A trolley carries an upright gas cylinder between its two wheels. One fixed axle joins the wheels and must pass behind the cylinder. The datum is the line through both wheel centres, at the trolley's middle.

- Cylinders are up to 320 mm across. The centre of a 310 mm one lies 131 mm ahead of the line, that of a 320 mm one 136 mm ahead. Keep at least 5 mm clear.
- Two brackets with 32.4 mm holes hold the axle 190 mm either side of the middle.
- The ends lie on the line, 206 mm from the middle. Each takes a stub axle, made to suit it and inserted 43 mm, and holds it fast.
- Kerb load: 1,800 N up at each wheel, 63 mm outboard of the bracket.
- The user may brace a foot against the middle.
- 2,000 a year, outdoors.

A straight bar on the wheel line would run through the cylinder, so the axle bows backward between the brackets. It is E355 tube, 32 × 2 mm, which fits the holes and takes plugs in its ends.

The kerb load gives 1,800 N × 63 mm = 113 Nm at the brackets. Over 1,331 mm³ that is 85 MPa, about a quarter of yield.

Three mandrel bends of 35°, 70° and 35° form the bow, all at 64 mm radius, two tube diameters, so one die makes them. The slanting lengths pass 8 mm from a 310 mm cylinder and 7 mm from a 320 mm one. Each end stays straight for 61 mm, enough for bracket and stub.

Once both stubs are welded in, the tube is closed. A 3 mm vent under one slant lets the hot air out.

The part in CadQuery (millimetres):

```python
"""Axle. Its ends lie on the x axis; the vent is under the middle of one slant."""

from math import cos, radians, sin, tan
import cadquery as cq

TUBE_D, TUBE_WALL, HANDLE_R = 32, 2, 64
VENT_D = 3  # lets the air out of the axle while welding
CYLINDER_D = 310
CYLINDER_Y = -26
AXLE_Y, AXLE_END, AXLE_BOW, AXLE_CLEAR = 105, 206, 35, 8
AXLE_APEX = CYLINDER_Y + (CYLINDER_D / 2 + AXLE_CLEAR + TUBE_D / 2) / cos(radians(AXLE_BOW)) - AXLE_Y  # where the slants would meet
AXLE_FOOT = AXLE_END - AXLE_APEX / tan(radians(AXLE_BOW)) - HANDLE_R * tan(radians(AXLE_BOW / 2))
AXLE_SLANT = AXLE_APEX / sin(radians(AXLE_BOW)) - HANDLE_R * (tan(radians(AXLE_BOW / 2)) + tan(radians(AXLE_BOW)))

# run and rise of each slant and of each outer bend
slant_x, slant_y = AXLE_SLANT * cos(radians(AXLE_BOW)), AXLE_SLANT * sin(radians(AXLE_BOW))
bend_x, bend_y = HANDLE_R * sin(radians(AXLE_BOW)), HANDLE_R * (1 - cos(radians(AXLE_BOW)))

AXLE_PATH = (
    cq.Workplane("XY")
    .moveTo(-AXLE_END, 0)
    .hLine(AXLE_FOOT)
    .tangentArcPoint((bend_x, bend_y))
    .line(slant_x, slant_y)
    .tangentArcPoint((2 * bend_x, 0))
    .line(slant_x, -slant_y)
    .tangentArcPoint((bend_x, -bend_y))
    .hLine(AXLE_FOOT)
    .wire()
)

axle = (
    cq.Workplane("YZ", origin=(-AXLE_END, 0, 0))
    .circle(TUBE_D / 2)
    .circle(TUBE_D / 2 - TUBE_WALL)
    .sweep(AXLE_PATH)
)

vent_x = -bend_x - slant_x / 2
vent_y = AXLE_APEX + vent_x * tan(radians(AXLE_BOW))
vent = (
    cq.Workplane("XY", origin=(vent_x, vent_y, -TUBE_D / 2))
    .circle(VENT_D / 2)
    .extrude(TUBE_D / 4, both=True)
)

result = axle.cut(vent)
```
